Under a vehicle's deck plate hang two rods that guide a sliding block, which raises a tow pin, and the springs that push the block up; 400 are needed a year. Counting down from the plate's underside, the block's top must stop at 24 mm and then travel 45 mm further down, and the spring's lower end sits at 115 mm on a washer held by an M6 screw; an M8 screw comes through the plate from above. The block has a 12.5 mm hole for the rod, the spring has a 14.8 mm bore and pushes with 34 to 74 N, and dust may reach the rod.

One turned piece can guide the block, guide the spring and stop the stroke, so I make it a stepped rod, 115 mm long. The lower part is 12 mm in diameter. It runs with 0.25 mm a side in the block and leaves 1.4 mm a side in the spring, which keeps the spring straight without rubbing hard.

The upper 24 mm is an 18 mm collar. Its lower shoulder is the block's stop: it overlaps the 12.5 mm hole by 2.75 mm all round, and no separate spacer is needed. The collar also gives the M8 thread, 14 mm deep, 5 mm of wall. The foot is tapped M6, 12 mm deep, for the spring's washer.

Forces are under 100 N, so I choose free-cutting steel 11SMnPb30, which turns and taps quickly.

The part in build123d (millimetres):

```python
"""Spring rod, upright as it hangs, about its own axis. z counts up from the floor: the deck plate's underside is at z = 570, the rod's foot at 455."""

from build123d import *

TUBE_H = 60
PLATE = 8
DECK_TOP = 640
HOOD_T = 2
BEAM_TOP = DECK_TOP - HOOD_T
BEAM_Z = BEAM_TOP - TUBE_H
DECK_Z = BEAM_Z - PLATE                      # underside of the deck plate
BLOCK_TOP = 546
BLOCK_T = 20
PIN_SPRING = (1.6, 18, 17, 123, 85)
BLOCK_Z = BLOCK_TOP - BLOCK_T
SPRING_POCKET = 14
PITCH = {3: 0.5, 4: 0.7, 5: 0.8, 6: 1, 8: 1.25, 10: 1.5, 12: 1}    # M12 is a fine thread
UP = (0, 0, 1)
DOWN = (0, 0, -1)
CUT = Mode.SUBTRACT


def at(x, y, z, way=UP):
    """A place whose z axis points along way; on an upright face its y axis points up."""
    return Location(Plane((x, y, z), x_dir=(1, 0, 0) if way[2] else (-way[1], way[0], 0), z_dir=way))


def tapped(start, way, d, depth):
    """A blind tapped hole: the thread, three pitches of core hole and the drill's point."""
    core, deep = round(d - PITCH[d] + 0.01, 1), depth + 3 * PITCH[d]
    with BuildSketch(Plane.XZ) as section:
        Polygon((0, 0), (d / 2, 0), (d / 2, depth), (core / 2, depth), (core / 2, deep), (0, deep + 0.3 * core), align=None)
    add(at(*start, way) * revolve(section.sketch, Axis.Z, mode=Mode.PRIVATE), mode=CUT)


def turned(*profile):
    """Revolves (diameter, z) corners about z; a third number chamfers that corner."""
    corners, points = [Vector(p[0] / 2, p[1]) for p in profile], []
    for k, (p, here) in enumerate(zip(profile, corners)):
        beside = (corners[k - 1], corners[(k + 1) % len(corners)])
        points += [here + (other - here).normalized() * p[2] for other in beside] if len(p) > 2 else [here]
    with BuildSketch(Plane.XZ) as section:
        Polygon(*points, align=None)
    revolve(section.sketch, Axis.Z)


SPRING_ROD_Z = BLOCK_Z + SPRING_POCKET - PIN_SPRING[4]

with BuildPart() as p:
    turned((0, SPRING_ROD_Z), (12, SPRING_ROD_Z, 0.5), (12, BLOCK_TOP), (18, BLOCK_TOP), (18, DECK_Z, 0.5), (0, DECK_Z))
    tapped((0, 0, DECK_Z), DOWN, 8, 14)
    tapped((0, 0, SPRING_ROD_Z), UP, 6, 12)

result = p.part
```
